The two front wheels of a robotic mower hang on one member that rocks about a fore-and-aft pin. All positions are from the middle of that pin.

- Pin: 10 mm, in two flanged bushes of 12 mm outside diameter. Guide shoes stand 23.2 mm ahead and behind, recessed for the bush flanges.
- Hub motors: mounting faces 80 mm to each side, a 17.8 mm spigot and four M4 screws on a 20 mm square. Their leads come out through the spigots and must leave toward the rear, with plugs that need 18 mm holes.
- Rubber stops hang 28 mm above the pin, 45 mm to each side. It must rock 5 degrees each way before it meets them.
- Two magnets, 10 × 5 mm, lie on top, 12 mm ahead and behind, under a floor at 31 mm.
- Loads: 70 N up at each wheel, 117 mm out, and 3 N m of drive torque a wheel.
- Wet grass and mud. 4,000 a year.

Everything here sits on flat faces: two for motors, two for bushes, one for magnets. A box folded from one sheet has all five. At 4,000 a year, laser cutting and bending need no press tool. The sheet is 2.5 mm stainless 304, which stands wet grass without paint.

The top lies 23.5 mm above the pin, so the magnets on it clear the floor by 2.5 mm. The sides are 34.5 mm deep for the bushes, and the ends 43 mm deep to surround the motor screws. The 12 mm bush holes are reamed in line after folding.

The corners stay open, so each end hangs only on its bend, 36 mm wide. That is the weakest place: 70 × 42 / (36 × 2.5² / 6) = 78 MPa in bending, and the drive torque adds 3 × 3,000 / (36 × 2.5²) = 40 MPa in shear. Together they count as about 105, against a yield of about 205. No welding is needed. The motor leads run inside the box and leave through two 18 mm holes in the rear side.

The part in build123d (millimetres):

```python
"""Axle beam."""

import math
from build123d import *

GROMMET_HOLE = 18
BEAM_T, BEAM_R, BEAM_HALF, BEAM_WIDE, BEAM_TOP, BEAM_SIDE, BEAM_END = 2.5, 2.5, 80, 23, 23.5, 34.5, 43
STATOR_PILOT = GROMMET_HOLE
STATOR_SCREW = 10
BEAM_CABLE = (57, 3)
BUSH_D = 12


def tan(degrees):
    return math.tan(math.radians(degrees))


def pairs(places):
    """Each place, and its mirror image on the other side."""
    return [(side * p[0], *p[1:]) for p in places for side in ((1, -1) if p[0] else (1,))]


def slab(x0, x1, y0, y1, z0, z1):
    return Solid.make_box(x1 - x0, y1 - y0, z1 - z0, Plane((x0, y0, z0)))


def post(x, y, z0, z1, d, draft=0.6):
    """A round post that is d across at z0 and widens toward z1."""
    plane, high = Plane((x, y, z0), x_dir=(0.6, 0.8, 0), z_dir=(0, 0, z1 - z0)), abs(z1 - z0)
    return Solid.make_cone(d / 2, d / 2 + high * tan(draft), high, plane) if draft else Solid.make_cylinder(d / 2, high, plane)


def pin(x, y, z0, z1, d):
    return post(x, y, z0, z1, d, 0)


def stator_screws():
    return [(i * STATOR_SCREW, j * STATOR_SCREW) for i in (1, -1) for j in (1, -1)]


def flange(width, drop, reach):
    """A flange that is bent down from the beam's web; x runs along the bend, and its outside lies at y = reach."""
    outer, start = BEAM_R + BEAM_T, reach - BEAM_R - BEAM_T
    with BuildPart() as bent:
        with BuildSketch(Plane.YZ):
            with Locations((start, BEAM_TOP - outer)):
                Circle(outer)
                Circle(BEAM_R, mode=Mode.SUBTRACT)
                Rectangle(outer, outer, align=Align.MIN, mode=Mode.INTERSECT)
            with Locations((reach, BEAM_TOP - outer)):
                Rectangle(BEAM_T, drop - outer, align=Align.MAX)
        extrude(amount=width / 2, both=True)
    return bent.part


BEAM_WEB = (BEAM_HALF - BEAM_R - BEAM_T, BEAM_WIDE - BEAM_R - BEAM_T)  # half length and half width of its flat
BEAM_RELIEF = 3

with BuildPart() as beam:
    add(slab(-BEAM_WEB[0], BEAM_WEB[0], -BEAM_WEB[1], BEAM_WEB[1], BEAM_TOP - BEAM_T, BEAM_TOP))
    add([Rot(0, 0, a) * flange(2 * (BEAM_WEB[0] - BEAM_RELIEF), BEAM_SIDE, BEAM_WIDE) for a in (0, 180)] + [Rot(0, 0, a) * flange(2 * BEAM_WEB[1], BEAM_END, BEAM_HALF) for a in (90, 270)])
    add([Rot(0, 90, 0) * pin(x, y, -100, 100, d) for x, y, d in ((0, 0, STATOR_PILOT), *((x, y, 4.5) for x, y in stator_screws()))], mode=Mode.SUBTRACT)
    add([Rot(-90, 0, 0) * hole for hole in (pin(0, 0, -30, 30, BUSH_D), *(pin(x, -z, 0, 30, GROMMET_HOLE) for x, z in pairs([BEAM_CABLE])))], mode=Mode.SUBTRACT)

result = beam.part
```
